- Stands a stepper motor above the top plate of a router's vertical axis, in line with the ball screw. Datums: the screw's axis and the plate's top.
- Screw: its 10 mm end rises 14 mm; a lock nut, 22 mm across, stands 2 mm proud.
- Motor: NEMA 23, 56.4 mm square, pilot 38.1 x 1.6 mm, M5 holes on a 47.14 mm square, shaft 8 x 21 mm, 0.7 kg, 1.2 N m.
- Coupling: 25 x 30 mm, an M3 clamp screw in the middle of each 10 mm hub, to be reached by key with the motor fitted.
- On the plate, an earth screw with a 9 mm washer sits 8 mm right of the axis and 21 mm behind it, the top of its head 6.5 mm above the plate. Two switch wires emerge 12 mm left and 19.5 mm behind. All these wires leave rearward.
- A bracket stands 28.5 mm left of the axis.
- The plate has four M5 threads on the motor's 47.14 mm square and two 4.05 mm holes for dowels, 23.5 mm left and right of the axis.
- No shimming at assembly. 800 a year.

The height comes first. The screw's end takes 14 mm and the motor's shaft 21; with 1 mm between them that makes 36 mm. The 30 mm coupling then has 0.9 mm to the motor's pilot and 1.5 mm to the lock nut.

The block is 56 mm square, like the motor, and milled from 6061. Four 5.5 mm holes run its full height, so the motor's own long M5 screws clamp motor and spacer to the plate together.

A window, 32 mm wide and 32 high, opens the bore to the rear. The coupling's upper screw lies 28.5 mm above the plate and its head reaches 31.3. The lower one lies at 8.5 mm, where a 2.5 mm key passes 0.5 mm over the earth screw's head, so the key gets to both screws. The earth screw and the wires lie inside the same opening. Above it, 4 mm remains as a ring for the motor's pilot.

That bore, 38.2 mm, and two 4 mm dowel holes in the feet are cut in one set-up, which puts the motor over the screw without adjustment.

The model, in CadQuery:

```python
"""Motor spacer."""

import cadquery as cq

SPACER_W, SPACER_H = 56, 36
SPACER_WINDOW = 32  # for the coupling's key
SPACER_DOWEL_X = 23.5
MOTOR_PITCH = 47.14
PILOT_BORE = 38.2
CLEAR = {2: 2.4, 3: 3.4, 4: 4.5, 5: 5.5, 6: 6.6, 8: 9}
DOWEL_D = 4
DOWEL_L = 12
DOWEL_DRILL = 3.8
SIDES = (-1, 1)


def dowelled(d=DOWEL_D, lead=0.3):
    """Blind holes, reamed H7."""
    reamed = DOWEL_L / 2 + 1
    drilled = DOWEL_L / 2 + 2
    return (
        cq.Workplane("XZ")
        .polyline([
            (0, 0),
            (d / 2 + lead, 0),
            (d / 2, lead),
            (d / 2, reamed),
            (DOWEL_DRILL / 2, reamed),
            (DOWEL_DRILL / 2, drilled),
            (0, drilled + 0.3 * DOWEL_DRILL),
        ])
        .close()
        .revolve(360, (0, 0, 0), (0, 1, 0))
    )


window = cq.Workplane("XY").box(SPACER_WINDOW, SPACER_W, SPACER_WINDOW, centered=(True, False, False))

spacer = (
    cq.Workplane("XY")
    .box(SPACER_W, SPACER_W, SPACER_H, centered=(True, True, False))
    .edges("|Z")
    .fillet(3)
    .faces(">Z")
    .workplane(origin=(0, 0, SPACER_H))
    .cskHole(PILOT_BORE, PILOT_BORE + 2 * 0.5, 90)  # NEMA 23
    .cut(window)
    .faces(">Z")
    .workplane(origin=(0, 0, SPACER_H))
    .rarray(MOTOR_PITCH, MOTOR_PITCH, 2, 2)
    .hole(CLEAR[5])
)
for s in SIDES:
    spacer = spacer.cut(dowelled().translate((s * SPACER_DOWEL_X, 0, 0)))

result = spacer
```
